The same sliding contact serves a rotary dial and a rocker switch in a car, and bridges two gold-plated tracks on a circuit board. Its seat faces the board from 3.4 mm away and has two 1.4 mm pegs, 3.2 mm apart. The tracks are 4 mm apart, and the contact line is 14.8 mm from the pegs. On the dial it sweeps 270° in both directions. On the rocker it swings 8° either way about an axis 26.9 mm above the board, which lifts its tip by 0.26 mm at each end. It carries a few milliamps at -20 to 70 °C. Two go in each console, so 400,000 are needed a year.

Small currents need a clean, springy contact, so the wiper is 0.2 mm phosphor bronze plated with gold. A progressive die cuts and bends it.

The strip is 6.5 mm wide. A 1.5 mm slot splits it into two 2.5 mm fingers at the tracks' 4 mm pitch, so each finds its own track. They slope 16° toward the board over 12 mm, and the tips turn up on a 0.9 mm radius so that they slide both ways. Two 1.5 mm holes fit the pegs.

As shaped, the tips reach 0.19 mm below the board's face. At about 0.3 N/mm that is only 0.06 N a finger, and less than the rocker's 0.26 mm lift. The die must therefore set the fingers further down: 3° more adds 0.6 mm and brings the force to about 0.25 N. Contact at both ends of the rocker's travel is to be tested.

The part in CadQuery (millimetres):

```python
"""Wiper."""

import math

import cadquery as cq

SIDES = (-1, 1)
WIPER_T, WIPER_R, WIPER_W, WIPER_RUN = 0.2, 0.9, 6.5, (5, -16, 12, 50, 1.2)
FINGER_PITCH = 4
PEG_D, PEG_X, PEG_PITCH = 1.4, 2.2, 3.2


def strip(t, r, width, run):
    """Bent strip that starts along +x with its underside on z = 0; r is the bends' inner radius."""
    # centreline stations: x, z, heading
    stations = [(0, t / 2, 0), (run[0], t / 2, 0)]
    for angle, length in zip(run[1::2], run[2::2]):
        x, z, a = stations[-1]
        radius = math.copysign(r + t / 2, angle)
        cx, cz = x - radius * math.sin(a), z + radius * math.cos(a)
        for turn in (angle / 2, angle):
            b = a + math.radians(turn)
            stations.append((cx + radius * math.sin(b), cz - radius * math.cos(b), b))
        x, z, a = stations[-1]
        stations.append((x + length * math.cos(a), z + length * math.sin(a), a))

    under = [(x + t / 2 * math.sin(a), z - t / 2 * math.cos(a)) for x, z, a in stations]
    top = [(x - t / 2 * math.sin(a), z + t / 2 * math.cos(a)) for x, z, a in reversed(stations)]

    profile = cq.Workplane("XZ").moveTo(*under[0]).lineTo(*under[1])
    for mid, end, tip in zip(under[2::3], under[3::3], under[4::3]):
        profile = profile.threePointArc(mid, end).lineTo(*tip)
    profile = profile.lineTo(*top[0]).lineTo(*top[1])
    for mid, end, tip in zip(top[2::3], top[3::3], top[4::3]):
        profile = profile.threePointArc(mid, end).lineTo(*tip)
    return profile.close().extrude(width / 2, both=True)


slot = (
    cq.Workplane("XY")
    .center(WIPER_RUN[0] + 12, 0)
    .slot2D(25, 2 * FINGER_PITCH - WIPER_W)
    .extrude(5, both=True)
)
peg_holes = (
    cq.Workplane("XY")
    .pushPoints([(PEG_X, s * PEG_PITCH / 2) for s in SIDES])
    .circle((PEG_D + 0.1) / 2)
    .extrude(1, both=True)
)

result = strip(WIPER_T, WIPER_R, WIPER_W, WIPER_RUN).cut(slot).cut(peg_holes)
```
